In the dryer of a humidity-controlled cabinet, a cold block stands on a thermoelectric module, and the module on a heat sink. The space round them must be filled, to keep heat and damp air off the block.

The space is 14.6 mm deep, from the heat sink's face to a plastic wall that leans 0.5°. Two identical pads fill it, 2,000 a year. They part 7.3 mm from the heat sink, where a 3 mm sensor leaves the block sideways.

From the module's centre:

- Module and block: 40 × 40 mm.
- Clamp screws: M4, 26 mm to the left and right.
- Four bosses, 7 mm thick: 33 mm above and below, 22 mm to each side.
- Module's leads: two, 1.7 mm thick, lying close to the heat sink.

The heat sink can reach 70 °C before its cut-out opens; the block is expected to run near −9 °C. The clamping force passes through module and block only.

Damp air that reaches the block would leave frost on it, so the filling must be closed-cell foam and touch on every face. Two 8 mm pads make 16 mm in a 14.6 mm space. The 1.4 mm of squeeze takes up the wall's lean and lets the foam close round the leads and the sensor.

The square opening is 40 mm, the same as the block, so the foam lies against it except at the screws. An 8 mm wide slot runs through it to 29 mm on each side and takes in both clamp screws. Separate holes of that width would leave strips of only 2 mm beside the block.

Outside, the pad is 58 × 76 mm. The 58 mm clears the bosses by 0.5 mm, and 9 mm of foam remains on all four sides.

At 0.04 W/m K the foam leaks roughly 0.04 × 0.00266 × 79 / 0.0146 = 0.6 W. A steel-rule die cuts the shape from sheet at little tooling cost.

CAD program (CadQuery, mm):

```python
"""Insulation. As fitted, X points up and Y to the side.

The origin is in line with the module's centre, on the pad's face toward the heat sink.
"""

import cadquery as cq

PELTIER = 40
FOAM_T = 8
FOAM = (58, 76)
CLAMP_Y = 26
UP = (True, True, False)

foam = (
    cq.Workplane("XY")
    .box(*FOAM, FOAM_T, centered=UP)
    .edges("|Z")
    .fillet(3)
    .cut(cq.Workplane("XY").box(PELTIER, PELTIER, FOAM_T, centered=UP))
    .cut(cq.Workplane("XY").box(FOAM_T, 2 * CLAMP_Y + 6, FOAM_T, centered=UP))
)

result = foam
```
